- One quarter of the top flange of a grooved ring, round which a 6 mm drive cord runs.
- Datum: the ring's axis. The middle layer reaches from radius 1150 to 1176 mm and is 8 mm thick; the cord lies against its edge.
- The flange must keep the cord in over its full depth, and stay inside radius 1190 mm.
- M5 × 20 screws come up through a 6 mm bottom flange and the middle layer, at radius 1163 mm, every 5° from 2.5°. They end in this piece and may not stand out. At eight places two of them are M5 × 25 and pass a further 6 mm plate.
- Spring pins of 5 mm line the layers up at 15°, 45° and 75°, also at radius 1163 mm.
- The cord pulls with up to 253 N.
- Four a year, used in a dry room.

A whole ring 2370 mm across would waste most of a large plate, so the flange is made as quadrants. Each is cut by laser from 6 mm 6061-T6, then drilled and tapped.

It runs from radius 1150 to 1185 mm. That is 9 mm past the middle layer, so the 6 mm cord lies wholly inside the groove with 3 mm of flange over it.

Bottom flange, middle layer and this piece stack to 6 + 8 + 6 = 20 mm, exactly the usual screw's length. Each M5 × 20 screw therefore uses the full 6 mm of thread and ends flush; the longer ones end 1 mm short. Tapping this layer does away with 72 loose nuts round the ring.

The screws have play in the other layers, so three pin holes in each quadrant do the locating.

CAD program (CadQuery, mm):

```python
"""Upper tapped cheek."""

import math
import cadquery as cq

SPRING_PIN = 5
CHEEK_T = 6
CORD_RING_W = 35
RING_SCREW = 5
RING_SCREW_STEP, RING_SCREW_IN = 5, 13  # degrees; from the inner edge
RING_PINS = (15, 45, 75)
UPPER_INNER = 1150


def polar(r, a):
    return r * math.cos(math.radians(a)), r * math.sin(math.radians(a))


def sector(inner, outer, start, end):
    middle = (start + end) / 2
    return (
        cq.Workplane("XY")
        .moveTo(*polar(inner, start))
        .lineTo(*polar(outer, start))
        .threePointArc(polar(outer, middle), polar(outer, end))
        .lineTo(*polar(inner, end))
        .threePointArc(polar(inner, middle), polar(inner, start))
        .close()
    )


RING_SCREWS = [RING_SCREW_STEP * (k + 0.5) for k in range(90 // RING_SCREW_STEP)]

middle = UPPER_INNER + RING_SCREW_IN

# Spring pins line the three layers up.
result = (
    sector(UPPER_INNER, UPPER_INNER + CORD_RING_W, 0.01, 89.99)
    .pushPoints([polar(middle, a) for a in RING_PINS])
    .circle(SPRING_PIN / 2)
    .pushPoints([polar(middle, a) for a in RING_SCREWS])
    .circle(RING_SCREW / 2)
    .extrude(CHEEK_T)
)
```
